Design the guard over the right drive wheel of a robotic lawn mower. It keeps hands off the turning lugs and catches what they throw up.

Datum: the floor under the middle of the drive axle, x to the rear, y to the right, z up. The wheel's axis is at z = 113, its radius 113, and it spans y = 171 to 227. Mud must be able to pass, so leave at least 12 mm over the lugs.

The guard stands on the chassis lid. The lid's roof is flat at z = 182 from x = -47 to 60, and climbs forward from there to z = 222 at x = -158. Two screws of 4.2 mm go down into it at (-37, 121) and (-25, 147). A cover inboard reaches y = 92, and the hood ends at x = -137.

It lives in sun and rain and carries only the odd hand or branch. 20,000 a year.

The only fixing points lie inboard of the wheel, so the fender is an arch that reaches out over the tyre from one leg. It is moulded in ASA, which keeps its colour in the sun, with a 3 mm skin.

Its top follows a cylinder of 145.5 mm radius about the axle. The rim is 7.5 mm deep, so its edge runs at 138 mm and leaves 25 mm over the lugs. Mud needs only 12 mm, but the lugs run in under the rear edge in forward travel and under the front one in reverse, and 25 mm is the usual least gap that doesn't crush a finger. The skin reaches y = 223 from end to end and leaves only the tread's outer 4 mm bare.

The arch runs from x = -97 to 97. One that ended just behind the axle, at x = 8, would leave the wheel's rear half open from above. What still shows from above is the lugs' last 16 mm at either end, at least 40 mm below the guard's edge. A hand can touch them there, but they run in under an edge that leaves a finger its 25 mm.

The rim stiffens the free edges. Only near the lid does the inner wall carry on down to the roof, as the leg. It runs through from x = -88 to 75, since a gap between two legs would let a hand in to the lugs from over the lid, and its rear end stands 25 mm inboard of them. Its front end stands only 15 mm inboard, though, and in the middle it comes within 5 mm of the tyre's side, so a finger pushed in beside it can still be pinched. How far one reaches has to be tried with a test finger before the mould is made. The leg meets two feet 3.5 mm thick, with a 1.5 mm radius where they join, since the whole overhang bends that corner. The front foot takes the two screws, and the rear one a third at (25, 147). The lid's designer is asked for a boss there, like the other two.

The feet stand on the roof at z = 182. All other lower edges stay 0.3 mm clear of it, so that the feet alone decide how the fender sits.

The model, in CadQuery:

```python
"""Right fender."""

import math
import cadquery as cq


def oblong(x, y, length, width, radius=0):
    return [(x + u * length / 2, y + v * width / 2, radius) for u, v in ((-1, -1), (1, -1), (1, 1), (-1, 1))]


def lean(depth, degrees=1.0):
    """What draft takes off a side over that depth."""
    return depth * math.tan(math.radians(degrees))


WALL, THIN, GAP = 3.5, 3.0, 0.3  # housings, trim, room at a seam
SCREW_CLEAR = 4.8
AXLE_Z = 113  # drive axle, and the wheel's radius over its lugs
SEAM_Z = 203
SHELF_Z = 182
SHELL_SIDE = [(-460, 60), (-460, 141), (-385, 180, 80), (-296, SEAM_Z), (-187, SEAM_Z, 12), (-158, 222), (-53, SHELF_Z, 30), (62, SHELF_Z, 20), (110, 170), (110, 60)]
FENDER_R, FENDER_LIP = 145.5, 7.5  # the rim's edge stands 25 off the lugs, which leaves room for a finger
FENDER_PLAN = [(97, -162, 5), (97, -223, 6), (-97, -223, 6), (-97, -162, 5), (-76, -142, 8), (-12, -163, 8), (12, -163, 8), (76, -142, 8)]
FENDER_LEG = oblong(-6.5, -150, 163, 46)  # it runs through, so that no hand gets in from over the lid
FENDER_FEET = [[(-46, -153), (-46, -112, 6), (-16, -112, 6), (-16, -163)], [(16, -163), (16, -137, 6), (46, -137, 6), (46, -153)]]  # front, rear
FENDER_SCREWS = [(-37, 121), (-25, 147), (25, 147)]


def outline(corners, inset=0.0, plane="XY", height=0.0):
    """A closed wire through corners, rounded where they give a radius, with every side moved in by inset."""
    spots = [cq.Vector(c[0], c[1]) for c in corners]
    sides = list(zip(spots, spots[1:] + spots[:1]))
    ways = [(b - a).normalized() for a, b in sides]
    hand = math.copysign(1, sum(a.cross(b).z for a, b in sides))
    bends = []
    for k, spot in enumerate(spots):
        a, b = ways[k - 1], ways[k]
        turn = math.atan2(a.cross(b).z, a.dot(b)) * hand
        spot = spot + cq.Vector(-a.y - b.y, a.x + b.x) * (hand * inset / (1 + a.dot(b)))
        if len(corners[k]) > 2 and corners[k][2]:
            radius = max(corners[k][2] - math.copysign(1, turn) * inset, 0.4)
            reach = radius * math.tan(abs(turn) / 2)
            middle = spot + (b - a).normalized() * (radius / math.cos(turn / 2) - radius)
            bend = (spot - a * reach, middle, spot + b * reach)
        else:
            bend = (spot,)
        bends.append([(p.x, p.y) for p in bend])

    wire = cq.Workplane(plane).workplane(offset=height).moveTo(*bends[0][0])
    for k, bend in enumerate(bends):
        if k > 0:
            wire = wire.lineTo(*bend[0])
        if len(bend) == 3:
            wire = wire.threePointArc(bend[1], bend[2])
    return wire.close()


def drafted(corners, *levels):
    """The outline extruded with draft, through two levels of (height, inset), with true planes for its flat sides."""
    lofted = cq.Solid.makeLoft([outline(corners, inset, height=height).val() for height, inset in levels], True)
    faces = []
    for face in lofted.Faces():
        edges = sorted(face.Edges(), key=lambda e: e.Center().z)
        if face.geomType() == "BSPLINE" and all(e.geomType() != "CIRCLE" for e in edges):
            a, b = edges[0].startPoint(), edges[0].endPoint()
            c, d = edges[-1].startPoint(), edges[-1].endPoint()
            if (b - a).dot(d - c) > 0:
                c, d = d, c
            face = cq.Face.makeFromWires(cq.Wire.makePolygon([a, b, c, d], close=True))
        faces.append(face)
    return cq.Workplane(obj=cq.Solid.makeSolid(cq.Shell.makeShell(faces)))


def about_axle(radius):
    """A drum round the drive axle."""
    return cq.Workplane("XZ", origin=(0, -100, AXLE_Z)).circle(radius).extrude(160)


def fender_body(inset, edge_radius):
    plan = [(x, y, max(radius, 2 * inset)) for x, y, radius in FENDER_PLAN]
    return (
        drafted(plan, (170, inset - lean(60)), (265, inset + lean(35)))
        .intersect(about_axle(FENDER_R - inset))
        .faces("%CYLINDER")
        .edges()
        .fillet(edge_radius)
    )


def make_left_fender():
    fender = fender_body(0, 2).cut(fender_body(THIN, THIN / 2))
    leg_zone = drafted(FENDER_LEG, (160, 2.7), (260, -2.7))
    fender = fender.cut(about_axle(FENDER_R - FENDER_LIP).cut(leg_zone))
    fender = fender.cut(outline(SHELL_SIDE, -GAP, "XZ").extrude(330, both=True))

    # feet, with a radius where their tops meet the wall
    for foot in FENDER_FEET:
        fender = fender.union(drafted(foot, (SHELF_Z, 0), (SHELF_Z + WALL, 0.1)))
    top = SHELF_Z + WALL
    fender = fender.edges(cq.selectors.BoxSelector((-40, -157, top - 0.1), (40, -155, top + 0.1))).fillet(THIN / 2)

    screws = (
        cq.Workplane("XY", origin=(0, 0, SHELF_Z - 1))
        .pushPoints([(x, -y) for x, y in FENDER_SCREWS])
        .circle(SCREW_CLEAR / 2)
        .extrude(5)
    )
    return fender.cut(screws)


result = make_left_fender().mirror("XZ")
```
